- Carries the first reduction wheel of a servo and drives the second, turning freely on a fixed pin.
- Datum: the deck face it runs on, z up. The next gear on the same pin starts at z 3.4, and can rise 0.25 mm, which is the end play of both.
- Pin: hardened steel, 1.5 mm, ground.
- First wheel: brass, 0.8 mm thick, bore 3.0 mm, to sit between z 0.5 and 1.3 and turn with this part.
- Second wheel: 48 teeth, module 0.3, 20°, shift -0.35, from z 1.9 to 3.0, at 9.02 mm centres; ratio 4.
- The deck has a round recess, 3.2 mm across and 0.2 deep, at z 0.
- About 2,700 rpm; 7 mN m at stall.
- Grease for life, some dust; 50,000 a year.

With a steel pin through it and no room for a separate bush, the gear has to be its own bearing. Phosphor bronze runs well on hardened steel under grease, and the bore is 1.52 mm for a free fit on the pin.

Ratio 4 to a 48-tooth wheel gives 12 teeth. A shift of +0.35 avoids undercut and leaves 0.77 mm between bore and tooth root. The teeth run from z 1.3 to 3.4, so they overlap the 1.1 mm wheel on both sides.

Below them is a chamfered spigot, 1.3 mm long and 3.03 across, pressed into the first wheel's 3.0 mm bore. It must have a fine straight knurl, which the model draws plain; 3.03 is the size over the crests, which bed into the brass. A plain spigot that much over size would close the running bore by some 0.01 mm, half its play on the pin. The wheel stops against the ends of the teeth. The spigot is just under the 3.06 mm root circle, so the hob can run out over it. Its lower end fits the recess in the deck, which lines the gear up while the pin goes in.

The model, in CadQuery:

```python
"""First pinion, drawn upside down: z = 0 is its toothed end, at z 3.4 in the brief, and the spigot points up."""

import math
import cadquery as cq

LEAD_IN = 0.3
STAGES = [(0.3, 10, 53), (0.3, 12, 48), (0.3, 12, 48), (0.4, 13, 42)]
PRESSURE_ANGLE, SHIFT = 20, 0.35  # pinions are shifted out, wheels in
PINION_BACKLASH = 0.02
PIN_D = 1.5
GEAR_BORE = PIN_D + 0.02
KNURL_PRESS = 0.03
GEAR_1_Z = 24.2
GEAR_3_Z = 27.6
SPIGOT_1 = (3, 1.3)


def tip_d(module, teeth, shift):
    return module * (teeth + 2 + 2 * shift)


def polar(r, a):
    return (r * math.cos(a), r * math.sin(a))


def involute_outline(module, teeth, shift, backlash):
    """Involute teeth, with one tooth on +x."""
    angle = math.radians(PRESSURE_ANGLE)
    pitch_r = module * teeth / 2
    base_r = pitch_r * math.cos(angle)
    tip_r = tip_d(module, teeth, shift) / 2
    root_r = pitch_r - module * (1.25 - shift)
    thickness = module * (math.pi / 2 + 2 * shift * math.tan(angle)) - backlash

    def half_tooth(r):
        roll = math.acos(min(base_r / r, 1))
        return thickness / (2 * pitch_r) + (math.tan(angle) - angle) - (math.tan(roll) - roll)

    start_r = max(base_r, root_r)
    mid_r = start_r + 0.4 * (tip_r - start_r)
    step = 2 * math.pi / teeth
    outline = cq.Workplane("XY").moveTo(*polar(root_r, -half_tooth(root_r)))
    for k in range(teeth):
        a = k * step
        if root_r < start_r:
            outline = outline.lineTo(*polar(start_r, a - half_tooth(start_r)))
        outline = (
            outline
            .threePointArc(polar(mid_r, a - half_tooth(mid_r)), polar(tip_r, a - half_tooth(tip_r)))
            .threePointArc(polar(tip_r, a), polar(tip_r, a + half_tooth(tip_r)))
            .threePointArc(polar(mid_r, a + half_tooth(mid_r)), polar(start_r, a + half_tooth(start_r)))
        )
        if root_r < start_r:
            outline = outline.lineTo(*polar(root_r, a + half_tooth(root_r)))
        outline = outline.threePointArc(polar(root_r, a + step / 2), polar(root_r, a + step - half_tooth(root_r)))
    return outline.close()


def pinion_outline(stage):
    return involute_outline(STAGES[stage][0], STAGES[stage][1], SHIFT, PINION_BACKLASH)


stage = 1
length = GEAR_3_Z - GEAR_1_Z
spigot = SPIGOT_1

spigot_d, spigot_l = spigot[0] + KNURL_PRESS, spigot[1]
core = cq.Workplane("XY").circle(spigot_d / 2).extrude(length).faces(">Z").edges().chamfer(LEAD_IN)
pinion = (
    pinion_outline(stage)
    .extrude(length - spigot_l)
    .union(core)
    .faces(">Z")
    .workplane(origin=(0, 0, length))
    .hole(GEAR_BORE)
)

result = pinion
```
